In the narrowing tail of a small aircraft's body, a motor controller of 85 g and a radio of 60 g need a common support that also carries off the controller's heat into passing air. Stations run aft from the nose. Two M5 threads face upward at station 832, 36 mm either side of the centreline. At the rear, a slot 17 × 2.5 mm, open forward, its mid-height 1 mm above the faces round those threads, runs from station 976.4 to a wall at 984; the deck covers this end, so no tool reaches it. The controller is 70 × 36 mm and the radio 60 × 44 mm, each with two M3 threads underneath, 30 mm apart along its length. The free room is 80 mm to each side at station 822 and 40 mm at 974. The support comes in from the front, between two frame arms 112 mm apart. Pull-ups reach 4 g. Sixty a year.

The load is small: 0.145 kg at 4 g is under 6 N. Heat and access decide the part. A flat sheet of 6061, 2 mm thick, spreads the controller's heat over its whole area, and laser cutting needs no tooling for 60 a year.

The rear end can't be screwed, so it ends in a tongue 16 mm wide that slides about 6.6 mm into the slot, with 0.5 mm of play on each side and 0.25 mm above and below. Two M5 screws at the front, in 6 mm holes, then hold the tray.

The plate is 96 mm wide, which leaves 8 mm on each side as it passes between the frame arms. From station 928 it tapers to 60 mm at 974, as the body closes in. Radio and controller stand one behind the other on the centreline, each held from below by two M3 screws in 3.4 mm holes. The outline's corners are rounded to 2 mm.

CAD program (OpenSCAD, mm):

```openscad
// Rear tray. Spreads the heat of the motor controller into the air that passes.

$fn = 96;
eps = 0.01;

PORT = 1;
STARBOARD = -1;
HANDS = [PORT, STARBOARD];
FIREWALL_Y = 984;
PLY = 4;
LEG_FRAME_Y = 830;
REAR_TRAY_HOLES = [for (hand = HANDS) [hand * 36, LEG_FRAME_Y + PLY / 2]];
REAR_TRAY_T = 2;
TONGUE_W = 16;
SHOE_L = 7.5;
UNIT_PITCH = 30;
REAR_UNITS_Y = [860, 928];  // radio, motor controller
REAR_TRAY_SCREWS = [for (y = REAR_UNITS_Y, end = HANDS) [0, y + end * UNIT_PITCH / 2]];

shoulder = FIREWALL_Y - SHOE_L - 2.5;
corner_r = 2;

module plan() {
    side = [
        [48, LEG_FRAME_Y - 8],
        [48, shoulder - 46],
        [30, shoulder],
        [TONGUE_W / 2, shoulder],
        [TONGUE_W / 2, FIREWALL_Y - 1]
    ];
    other_side = [for (i = [len(side) - 1 : -1 : 0]) [-side[i][0], side[i][1]]];

    // Rounds the outer and the inner corners
    offset(r = -corner_r)
        offset(r = 2 * corner_r)
            offset(delta = -corner_r)
                polygon(concat(side, other_side));
}

module holes(places, r) {
    for (p = places)
        translate([p[0], p[1], -eps])
            cylinder(r = r, h = REAR_TRAY_T + 2 * eps);
}

module tray() {
    difference() {
        linear_extrude(REAR_TRAY_T) plan();
        holes(REAR_TRAY_SCREWS, 1.7);
        holes(REAR_TRAY_HOLES, 3);
    }
}

tray();
```
